- Joins an axle box to the underside of a welded rail cart's long beam, and sets the axle's height and direction.
- Datum: the beam's underside, above the axle. The axle's centre is 150 mm below it.
- The box's foot is 230 mm long and 50 mm wide. A rubber layer lies on it, with its top 60.2 mm below the datum.
- Two M16 x 80 bolts come from below, 90 mm either side of the axle. Each passes through a 27 mm spacer whose upper end is 48 mm below the datum. The bolt's tip is 21 mm below the datum. The spacers locate the box.
- The beam's outer face is 30 mm outboard of the box's middle. A turning wheel is 37 mm inboard of it.
- Load: up to 17.7 kN upward through the rubber.
- The beams are only true to ±3 mm after welding.
- Dusty hall; 160 a year.

The beam can be 3 mm out, so nothing finished before welding would keep the axles parallel. I weld on a block of S235 flat bar and then face, bore and tap it in one setting.

Once faced it is 60.2 mm thick, give or take the beam's 3 mm, which fills the height down to the rubber. It is welded on 65 mm thick, so that 1.8 mm is still left to face where the beam lies 3 mm high. Its length is the foot's 230 mm. Its 60 mm width ends flush with the beam and stays 7 mm off the wheel.

Each spacer gets a 27 mm H7 seat, 12.2 mm deep, with a 1 mm lead-in. Above it the M16 thread runs to 42 mm from the lower face, so the bolt engages 27 mm, about 1.7 diameters. The tapping hole stops at 48 mm and leaves 12 mm of solid steel under the beam, or 9 mm where the beam lies 3 mm low. The steel is painted against the damp.

CAD program (CadQuery, mm):

```python
"""Locating plate, about its middle and upside down: X runs along the beam, +Z points down to the axle box, and the -Z face lies on the beam."""

import cadquery as cq

RAIL_TOP = 20  # the flanges reach this far below the rail head
FRAME_Z = 375
BEAM_H = 80
BEAM_Z = FRAME_Z - BEAM_H
LEAD_IN = 1
TREAD_D = 250
FLANGE_D = TREAD_D + 2 * RAIL_TOP
AXLE_Z = FLANGE_D / 2
HOUSING_H = 80
FOOT_L = 230
FOOT_T = 28
FOOT_BOLT = 90
PAD_GAP = 9.8
SPACER_D = 27
SPACER_L = 50
SPACER_SEAT = SPACER_L - FOOT_T - PAD_GAP
LOCATOR_W, LOCATOR_THREAD, LOCATOR_DRILL = 60, 42, 48
LOCATOR_T = BEAM_Z - (AXLE_Z + HOUSING_H + PAD_GAP)
SIDES = (1, -1)

bolts = [(s * FOOT_BOLT, 0) for s in SIDES]

result = (
    cq.Workplane("XY")
    .box(FOOT_L, LOCATOR_W, LOCATOR_T)
    .faces(">Z").workplane(origin=(0, 0, 0))
    .tag("top")
    .pushPoints(bolts).hole(SPACER_D, SPACER_SEAT)  # H7
    .workplaneFromTagged("top")
    .pushPoints(bolts).hole(16, LOCATOR_THREAD)  # M16
    .workplaneFromTagged("top")
    .pushPoints(bolts).hole(14, LOCATOR_DRILL)
    .faces(">Z").edges("%CIRCLE").chamfer(LEAD_IN)
)
```
